Millimetres. Datum: ground level, centre line, at the body's upright split; x left, y rearward, z up.
- Job: removable underside of a toy robot, carrying drive and electrics.
- Body: opening 100.4 wide, y −60.2 to 50.8; lugs, undersides z 9.1, at (±44.8, −55.5) and (±44.8, 46.8).
- Spinning turret: 44 diameter, axis (0, −37.5); rolls on two wheels, 13.7 either side of the axis; its bearing lets the body rock 0.4°.
- Gearbox ears: undersides z 35.2, at (±15, −15.4), (15, 18).
- Three AA cells, 14.5 × 50.5; door 59.8 wide, y −1.4 to 46.4, screw (0, −5.8), top z 5.6. Reversed cells must not connect.
- Contacts: plates 8.4 × 0.38, with dimples 0.7 high toward the cells; a spring 5 across at each cell's minus end.
- Rear wheels: 16 × 4.4, pins 2 × 12, at (±38.5, 42, 8). The body's rear lugs, and a rib at x ±34.2, undersides z 9.1, keep the pins from rising.
- Speaker: 27 × 7, at (−34.6, −19.8).
- Switch: 6.7 × 12.7 × 6.4, at (35, −37.5), lever down.
- Board: underside z 25.5, screws (24.5, −12), (44.5, 30).
- Loads: 44 N at the turret, 31 N at the rear wheels. Sideways lean: 1° at most.
- 100,000 a year.

So many seats on one piece call for moulding, and ABS takes the thread-forming screws. The plate is 1.8 mm thick, from z 4.0 to 5.8. The turret's hole, 46.4 mm across for 1.2 mm of room, takes nearly half the width, so a ring of ribs up to z 12.5 carries the load round it to the gearbox posts. Those posts are tall; the front two are cored from below to keep their walls even, and the third stands on the cell bay's roof.

The bay is 57 × 44.4 mm inside: three cells at a pitch of 14.7 need 43.9. Hooked ribs hold each contact, and their 6.5 mm mouth admits a cell's pip but stops its flat end.

The wheel pins drop into open seats from above. Two hollow domes, 45.5 mm out and 0.5 mm off the ground, stop a sideways lean. The turret's bearing gives 0.4°, which lowers a dome by 0.32 mm; the body then tips over the turret's outer wheel, 31.8 mm from the dome, and the last 0.18 mm takes another 0.3°. That makes 0.7°, within the limit of 1°; domes 0.7 mm off the ground would touch only at 1.1°, 0.1° over it. The speaker sounds through nineteen 3 mm holes.

The model, in CadQuery:

```python
"""Floor."""

import math
import cadquery as cq

FRONT, BACK = -1, 1
LEFT, RIGHT = 1, -1
BOTH = (1, -1)
WALL = 1.8
INNER_WALL = 1.6  # gearbox, turret, cell bay
RIB = 1.4
DRAFT = 1.0
DEEP_DRAFT = 0.6  # cell bay, contact slots, switch cradle and pilot holes
PLAY = 0.2
PILOT_D, PILOT_DEPTH, CLEAR_D = 1.8, 7.5, 2.5
BOSS_D, WELL_D, WELL_TUBE_D = 4.8, 4.9, 7.3
NEST = 1.0
LUG_X, LUG_W, LUG_Z = 44.8, 4.6, (9.1, 16.5)  # the floor is screwed up against four lugs
LUG_SCREW = {FRONT: 55.5, BACK: 46.8}
FLOOR_Z, FLOOR_TOP = 4, 5.8
FLOOR_HALF, FLOOR_END = 50, {FRONT: 60, BACK: 50.6}
FLOOR_RIB_TOP, TURRET_GAP, NOSE_GAP = 12.5, 1.2, 20
SKID_X, SKID_R, SKID_CLEAR = 45.5, 4, 0.5  # domes beside the turret, which stop a lean at 0.7 degrees, before the turret's one tyred wheel lifts by more than 0.2
FLOOR_SCREWS, FLOOR_SCREW_Z = [(s * LUG_X, side * LUG_SCREW[side]) for side in BOTH for s in BOTH], LUG_Z[0] - WALL
CELL_PITCH = 14.7
CELLS_Y = [7.7 + k * CELL_PITCH for k in range(3)]
BAY_HALF, BAY_Y, BAY_ROOF = 28.5, (0.2, 44.6), 20.7
SIGN_X, SIGN, SIGN_DEEP = 19, (6, 1.2), 0.3  # the signs of the cells' poles, which IEC 62115 asks for
DOOR_HALF, DOOR_Y, DOOR_T, DOOR_SCREW = 29.9, (-1.4, 46.4), 1.6, (0, -5.8)
DOOR_CUP = (6, 7.6)  # the sunk screw's seat and the cup's top
CAPTIVE_LONG = 12
CAPTIVE_NECK = (1.6, 7)
DOOR_TABS_X, DOOR_TAB_W = (-9, 9), 8
CONTACT_W = 8.4
SLOT_Z, SLOT_DEEP, SLOT_MOUTH, SLOT_LIP = 9.2, 0.85, 6.5, 0.9  # the lips hold each plate's edges, and let only a cell's pip reach the dimple
TANG_W = 3.4
FOLD_R = 0.3
IDLER_X = 38.5
IDLER_Y = 42
IDLER_R = 8
IDLER_W = 4.4
IDLER_PIN = 12
SPEAKER_AT, SPEAKER_D, SPEAKER_H, STRAP_HALF = (-34.6, -19.8), 27, 7, 18
PAD_T = 2
PAD_SQUEEZE = 0.65
SWITCH_AT, SWITCH_Z, SWITCH_PITCH, SWITCH_TRAVEL, OVERTRAVEL = (35, -37.5), 12.5, 19.2, 2.2, 0.5
SWITCH_CASE = (6.7, 12.7, 6.4)
BOARD_AT = (34.5, 9, 25.5)
BOARD_HOLES = ((-10, -21), (10, 21))
DOOR_TOP, BAY_TOP = FLOOR_Z + DOOR_T, BAY_ROOF + INNER_WALL
BOARD_SCREWS = [(BOARD_AT[0] + x, BOARD_AT[1] + y) for x, y in BOARD_HOLES]
BOARD_RESTS = [(BOARD_AT[0] - x, BOARD_AT[1] + y * 1.1) for x, y in BOARD_HOLES]
STRAP_SCREWS = [(SPEAKER_AT[0], SPEAKER_AT[1] + s * STRAP_HALF) for s in BOTH]
SWITCH_SCREWS = [(SWITCH_AT[0], SWITCH_AT[1] + s * SWITCH_PITCH / 2) for s in BOTH]
STRAP_Z, SWITCH_TOP = FLOOR_TOP + SPEAKER_H + PAD_T - PAD_SQUEEZE, SWITCH_Z + SWITCH_CASE[2]
BRIDGE_CONTACTS = [(LEFT, CELLS_Y[0] + CELL_PITCH / 2), (RIGHT, CELLS_Y[1] + CELL_PITCH / 2)]
PLUS_ENDS = (LEFT, RIGHT, LEFT)  # the side that each cell's plus points to
KNOB_GRIP = (4, 3.6)
SOUND_HOLE_D, SOUND_HOLES = 3, ((4.8, 6), (9.6, 12))
SHAFT_D = 2
SLIP_D = SHAFT_D + 0.1
TURRET_Y = -37.5
TURRET_R = 22
MOTOR_Z = 36.8
CASE_MOUNTS = [(15, -15.4), (-15, -15.4), (15, 18)]
FORK_PRONG, FORK_GAP, FORK_H = (2.4, 1.4), 1.1, 4.5  # forks on the cell bay's roof, which hold the leads that cross it
ROOF_FORKS = [(-14, 41), (14, 41)]


def slope(degrees):
    return math.tan(math.radians(degrees))


def oblong(x0, x1, y0, y1):
    return [(x0, y0), (x1, y0), (x1, y1), (x0, y1)]


def group(solids):
    return cq.Workplane("XY").newObject(solids)


def faceted(near, far):
    """The flat-sided solid between two polygons."""
    sides = [(near[k - 1], near[k], far[k], far[k - 1]) for k in range(len(near))]
    faces = [cq.Face.makeFromWires(cq.Wire.makePolygon([cq.Vector(*v) for v in p], close=True)) for p in (near, far, *sides)]
    return cq.Solid.makeSolid(cq.Shell.makeShell(faces))


def brick(x0, x1, y0, y1, z0, z1, draft=0):
    """A block from z0 to z1. It widens by the draft, or narrows if that is negative."""
    (x0, x1), (y0, y1) = sorted((x0, x1)), sorted((y0, y1))
    grow = abs(z1 - z0) * slope(draft)
    return faceted([(x, y, z0) for x, y in oblong(x0, x1, y0, y1)],
                   [(x, y, z1) for x, y in oblong(x0 - grow, x1 + grow, y0 - grow, y1 + grow)])


def rod(at, d, start, end, draft):
    """A round upright pin or hole, d across at start; draft as for a brick."""
    long = abs(end - start)
    return cq.Solid.makeCone(d / 2, d / 2 + long * slope(draft), long, cq.Vector(*at, start), cq.Vector(0, 0, end - start))


def forks(spots, z):
    """Pairs of prongs, between which leads that run across are pressed."""
    wide, thick = FORK_PRONG
    return [brick(x - wide / 2, x + wide / 2, y + s * (FORK_GAP / 2 + 0.1), y + s * (FORK_GAP / 2 + thick), z + FORK_H, z, DRAFT)
            for x, y in spots for s in BOTH]


def door_form(grow, z0, z1):
    x, r = DOOR_SCREW[0], 4.4 + grow
    y = DOOR_SCREW[1] - grow * slope(22.5)
    half, front, back = DOOR_HALF + grow, DOOR_Y[0] - grow, DOOR_Y[1] + grow
    return (
        cq.Workplane("XY", origin=(0, 0, z0))
        .moveTo(x - r, front)
        .lineTo(x - r, y)
        .threePointArc((x, y - r), (x + r, y))
        .lineTo(x + r, front)
        .lineTo(half, front)
        .lineTo(half, back)
        .lineTo(-half, back)
        .lineTo(-half, front)
        .close()
        .extrude(z1 - z0)
    )


def bay_room():
    return brick(-BAY_HALF, BAY_HALF, *BAY_Y, BAY_ROOF, FLOOR_Z, DEEP_DRAFT)


def tab_windows(y1, z0):
    return [brick(x - DOOR_TAB_W / 2 - PLAY, x + DOOR_TAB_W / 2 + PLAY, BAY_Y[1] - 1, y1, z0, FLOOR_TOP + 1.9) for x in DOOR_TABS_X]


def tang_slot(end, y):
    """Through the bay's roof; its outer edge is eased for the tang that is folded over it."""
    section = [(BAY_HALF - 1, BAY_ROOF), (BAY_HALF, BAY_ROOF), (BAY_HALF, BAY_TOP - FOLD_R), (BAY_HALF + FOLD_R, BAY_TOP), (BAY_HALF - 1, BAY_TOP)]
    return (
        cq.Workplane("XZ", origin=(0, y + TANG_W / 2 + PLAY, 0))
        .polyline([(end * x, z) for x, z in section])
        .close()
        .extrude(TANG_W + 2 * PLAY)
    )


def tall_posts():
    """(place, top) of the posts that are cored from below."""
    return [(at, MOTOR_Z - INNER_WALL) for at in CASE_MOUNTS[:2]] + [(at, BOARD_AT[2]) for at in BOARD_SCREWS]


def floor_ribs():
    """They lead the robot's weight from the front screws round the turret to the gearbox's posts and the cell bay."""
    r, top, y = TURRET_R + TURRET_GAP + 0.15, FLOOR_RIB_TOP, -LUG_SCREW[FRONT]
    half, edge = LUG_X - LUG_W / 2 - 0.5, FLOOR_HALF - 0.3
    return (
        cq.Workplane(obj=rod((0, TURRET_Y), 2 * (r + RIB), top, FLOOR_TOP, DRAFT))
        .union(group([
            brick(-half, half, y - RIB / 2, y + RIB / 2, top, FLOOR_TOP, DRAFT),
            *(brick(s * (edge - RIB), s * edge, y - 2, -2 * NEST, top, FLOOR_TOP, DRAFT) for s in BOTH),
            *(brick(x - RIB / 2, x + RIB / 2, y0, BAY_Y[0] - 1, BAY_ROOF, FLOOR_TOP, DRAFT) for x, y0 in CASE_MOUNTS[:2]),
        ]))
        .cut(group([rod((0, TURRET_Y), 2 * r, top, FLOOR_TOP, -DRAFT)]))
        .cut(group([brick(-NOSE_GAP / 2 - 2, NOSE_GAP / 2 + 2, 2 * y, TURRET_Y, top, FLOOR_TOP, -DRAFT)]))
        .cut(group([rod(SPEAKER_AT, SPEAKER_D + 2 * PLAY, FLOOR_TOP, top, DRAFT)]))
    )


def floor_wells():
    """The heads of the floor's screws lie sunk in these."""
    return [rod(at, WELL_D, FLOOR_SCREW_Z, FLOOR_Z, DRAFT) for at in FLOOR_SCREWS]


def door_cup(grow=0):
    return rod(DOOR_SCREW, WELL_TUBE_D + 2 * grow, DOOR_CUP[1], FLOOR_Z + 1, 2 * DRAFT)


def contact_slots():
    """Two hooked ribs at each end of each cell, open toward the door."""
    mouth, edge, lip = SLOT_MOUTH / 2, CONTACT_W / 2 + PLAY, BAY_HALF - SLOT_DEEP
    return [brick(end * (lip - SLOT_LIP), end * x, y + s * across, y + s * (edge + 1.2), SLOT_Z, BAY_ROOF + 0.1, DEEP_DRAFT)
            for end in BOTH for y in CELLS_Y for s in BOTH for x, across in ((BAY_HALF + 1, edge), (lip, mouth))]


def skids(wall=0):
    """Hollow domes under the floor; with wall, their hollows."""
    r, middle = SKID_R - wall, SKID_CLEAR + SKID_R
    top = FLOOR_TOP if wall else middle
    return [
        cq.Workplane("XZ", origin=(s * SKID_X, TURRET_Y, 0))
        .moveTo(0, middle - r)
        .threePointArc((r * 0.8, middle - r * 0.6), (r * 0.96, middle - r * 0.28))
        .lineTo(r, top)
        .lineTo(0, top)
        .close()
        .revolve(360, (0, 0, 0), (0, 1, 0))
        .val()
        for s in BOTH
    ]


def switch_cradle():
    """An upright channel at each end of the switch, with a ledge in each corner."""
    (x, y), (wide, long, _) = SWITCH_AT, SWITCH_CASE
    a, b = wide / 2 + 0.1, long / 2 + 0.1
    ends = [brick(x - a - 1.2, x + a + 1.2, y + s * (b - 1.3), y + s * (b + 1.2), SWITCH_TOP, FLOOR_TOP, DEEP_DRAFT) for s in BOTH]
    return (
        cq.Workplane(obj=ends[0])
        .union(group(ends[1:]))
        .cut(group([brick(x - a, x + a, y - b, y + b, SWITCH_Z, SWITCH_TOP, DEEP_DRAFT)]))
        .cut(group([brick(x - a + 1.2, x + a - 1.2, y - b + 0.1, y + b - 0.1, FLOOR_TOP, SWITCH_Z, DEEP_DRAFT)]))
    )


door_post, door_thread = DOOR_CUP[0] + CAPTIVE_LONG + 2, DOOR_CUP[0] + CAPTIVE_NECK[1]
posts = [(at, STRAP_Z) for at in STRAP_SCREWS] + [(at, SWITCH_TOP) for at in SWITCH_SCREWS]
pilots = [*((at, top, FLOOR_TOP) for at, top in posts), *((at, top, top - PILOT_DEPTH) for at, top in tall_posts()),
          (CASE_MOUNTS[2], MOTOR_Z - INNER_WALL, BAY_TOP)]
plate_t = FLOOR_TOP - FLOOR_Z
floor = (
    cq.Workplane("XY", origin=(0, 0, FLOOR_Z))
    .polyline(oblong(-FLOOR_HALF, FLOOR_HALF, -FLOOR_END[FRONT], FLOOR_END[BACK]))
    .close()
    .extrude(plate_t)
    .pushPoints([(0, TURRET_Y)])
    .circle(TURRET_R + TURRET_GAP)
    .cutBlind(plate_t)
    .pushPoints([(0, TURRET_Y - TURRET_R)])
    .rect(NOSE_GAP, 2 * TURRET_R)
    .cutBlind(plate_t)
    .pushPoints([(s * IDLER_X, IDLER_Y + 2) for s in BOTH])
    .rect(IDLER_W + 0.6, 2 * IDLER_R + 5)
    .cutBlind(plate_t)
    .pushPoints([SWITCH_AT])
    .rect(KNOB_GRIP[0] + 0.6, KNOB_GRIP[1] + SWITCH_TRAVEL + 2 * OVERTRAVEL)
    .cutBlind(plate_t)
)
# grille
grille = cq.Workplane("XY", origin=(*SPEAKER_AT, FLOOR_Z))
floor = floor.cut(grille.circle(SOUND_HOLE_D / 2).extrude(plate_t))
for radius, count in SOUND_HOLES:
    floor = floor.cut(grille.polarArray(radius, 0, 360, count).circle(SOUND_HOLE_D / 2).extrude(plate_t))

floor = floor.union(
    cq.Workplane("XY", origin=(*SPEAKER_AT, FLOOR_TOP))
    .circle(SPEAKER_D / 2 + PLAY + 1.2)
    .circle(SPEAKER_D / 2 + PLAY)
    .extrude(2.4)
)
floor = floor.union(door_form(WALL, FLOOR_TOP, FLOOR_TOP + INNER_WALL))
floor = floor.union(group([
    brick(-BAY_HALF - INNER_WALL, BAY_HALF + INNER_WALL, BAY_Y[0] - INNER_WALL, BAY_Y[1] + INNER_WALL, BAY_TOP, FLOOR_TOP, DEEP_DRAFT)]))
floor = floor.union(floor_ribs()).union(switch_cradle()).union(group([*skids(), *forks(ROOF_FORKS, BAY_TOP)]))
floor = floor.union(group([
    brick(s * (IDLER_X + t * (IDLER_W / 2 + 0.4)), s * (IDLER_X + t * (IDLER_PIN / 2 + 1.3)), IDLER_Y - 2.6, IDLER_Y + 2.6, IDLER_R + 0.7,
          FLOOR_TOP, DRAFT) for s in BOTH for t in BOTH]))
floor = floor.union(group([rod(at, WELL_TUBE_D, LUG_Z[0], FLOOR_TOP, DRAFT) for at in FLOOR_SCREWS]))
floor = floor.union(group([rod(DOOR_SCREW, WELL_TUBE_D + 2 * (PLAY + RIB), DOOR_CUP[1] + WALL + PLAY, FLOOR_TOP, DRAFT)]))
floor = floor.union(group([rod(at, BOSS_D, top, FLOOR_TOP, DRAFT) for at, top in posts]))
floor = floor.union(group([rod(at, 5.6, top, FLOOR_TOP, DRAFT) for at, top in (*tall_posts(), (DOOR_SCREW, door_post))]))
floor = floor.union(group([rod(CASE_MOUNTS[2], BOSS_D, MOTOR_Z - INNER_WALL, BAY_TOP, DRAFT)]))
floor = floor.union(group([rod(at, 3, BOARD_AT[2], z, DRAFT) for at, z in zip(BOARD_RESTS, (FLOOR_TOP, BAY_TOP))]))

floor = floor.cut(door_form(PLAY, FLOOR_Z, DOOR_TOP)).cut(group([bay_room()]))
floor = floor.cut(group(tab_windows(DOOR_Y[1] + PLAY, FLOOR_Z))).cut(group(tab_windows(FLOOR_END[BACK], FLOOR_TOP)))
floor = floor.cut(group([door_cup(PLAY), *floor_wells(), *skids(INNER_WALL)]))
floor = floor.union(group([brick(-BAY_HALF + 3, BAY_HALF - 3, y - 0.6, y + 0.6, BAY_ROOF - 2.8, BAY_ROOF) for _, y in BRIDGE_CONTACTS]))
floor = floor.union(group(contact_slots()))
floor = floor.cut(group([tang_slot(end, y).val() for end in BOTH for y in CELLS_Y]))

signs = cq.Workplane("XY", origin=(0, 0, BAY_ROOF))
floor = floor.cut(signs.pushPoints([(s * SIGN_X, y) for s in BOTH for y in CELLS_Y]).rect(SIGN[1], SIGN[0]).extrude(SIGN_DEEP))
floor = floor.cut(signs.pushPoints([(end * SIGN_X, y) for end, y in zip(PLUS_ENDS, CELLS_Y)]).rect(*SIGN).extrude(SIGN_DEEP))

for s in BOTH:
    seat = (
        cq.Workplane("YZ", origin=(s * IDLER_X - IDLER_PIN / 2 - PLAY, IDLER_Y, IDLER_R))
        .moveTo(-SLIP_D / 2, 3)
        .lineTo(-SLIP_D / 2, 0)
        .threePointArc((0, -SHAFT_D / 2), (SLIP_D / 2, 0))
        .lineTo(SLIP_D / 2, 3)
        .close()
        .extrude(IDLER_PIN + 2 * PLAY)
    )
    floor = floor.cut(seat)

floor = floor.cut(group([rod(at, PILOT_D, top, end, -DEEP_DRAFT) for at, top, end in pilots]))
floor = floor.cut(group([rod(at, 2.8, top - PILOT_DEPTH - RIB, FLOOR_Z, DRAFT) for at, top in tall_posts()]))
floor = floor.cut(group([rod(DOOR_SCREW, CLEAR_D + PLAY, door_thread, DOOR_CUP[1], DRAFT),
                         rod(DOOR_SCREW, PILOT_D, door_thread, door_post - 1.2, -DEEP_DRAFT)]))
floor = floor.cut(
    cq.Workplane("XY", origin=(0, 0, FLOOR_SCREW_Z))
    .pushPoints(FLOOR_SCREWS)
    .circle(CLEAR_D / 2)
    .extrude(LUG_Z[0] - FLOOR_SCREW_Z)
)

result = floor
```
